- Needed: 200 a year, one for each control cabinet.
- Job: the front bottom rail of the cabinet's frame. It joins the two corner posts, carries a middle post, two stop bars and the doors' lower hinge pins, and holds the frame to the plinth.
- Datum: inner face of the left corner post, on the deck. The posts are 50.8 mm square and 1,548.4 mm apart.
- Two M12 threads lie in the plinth under a 3 mm deck, at 89.2 and 1,459.2 mm, on the posts' centre line. They can be reached only from above.
- The doors swing 29.4 mm above the deck, so nothing may stand up into their way.

The rail has to be as wide as the posts, low enough for the doors, and open to a wrench from above. I take 50.8 x 25.4 mm steel box tube with a 2.1 mm wall, laid flat and sawn to 1,548.4 mm. It matches the posts' width for welding and leaves 4 mm under the doors.

The screws bear on the tube's lower wall. If they bore on the upper one, tightening would crush the tube and the heads would rise above the doors' lower edges. So the lower wall has 13.5 mm clearance holes, and the upper wall has 20 mm holes above them that let an 18 mm head and its key through. A 12 mm high head then ends 14.1 mm above the deck, well inside the 25.4 mm tube.

CAD program (CadQuery, mm):

```python
"""Cabinet sill. It lies along z from the left post's inner face, with y up and x toward the cabinet's back; the origin is on the tube's axis, 12.7 above the deck."""

import cadquery as cq

CLEARANCE = {2.5: 2.9, 3: 3.4, 4: 4.5, 5: 5.5, 6: 6.6, 8: 9, 10: 11, 12: 13.5}
SQUARE = 50.8
BEARERS_X = (120, -120, -660, -2030)
CABINET_X0 = -2170
CABINET_X1 = -520
RAIL_H = 25.4
CABINET_L = CABINET_X1 - CABINET_X0


def through_far_wall(places, across, clearance, d):
    """For screws that bear inside a tube: the clearance hole, drilled from outside, and a way for the head and the key in the opposite wall."""
    holes = cq.Workplane("XZ").pushPoints(places).circle(clearance / 2).extrude(across / 2 + 1)
    ways = cq.Workplane("XZ").pushPoints(places).circle(d / 2).extrude(-(across / 2 + 1))
    return holes, ways


wall = 2.1
length = CABINET_L - 2 * SQUARE
SILL_SCREWS = [(0, x - CABINET_X0 - SQUARE) for x in BEARERS_X[2:]]

bore = (
    cq.Workplane("XY")
    .rect(SQUARE - 2 * wall, RAIL_H - 2 * wall)
    .extrude(length)
    .edges("|Z")
    .fillet(0.5 * wall)
)
holes, ways = through_far_wall(SILL_SCREWS, RAIL_H, CLEARANCE[12], 20)

result = (
    cq.Workplane("XY")
    .rect(SQUARE, RAIL_H)
    .extrude(length)
    .edges("|Z")
    .fillet(1.5 * wall)
    .cut(bore)
    .cut(holes)
    .cut(ways)
)
```
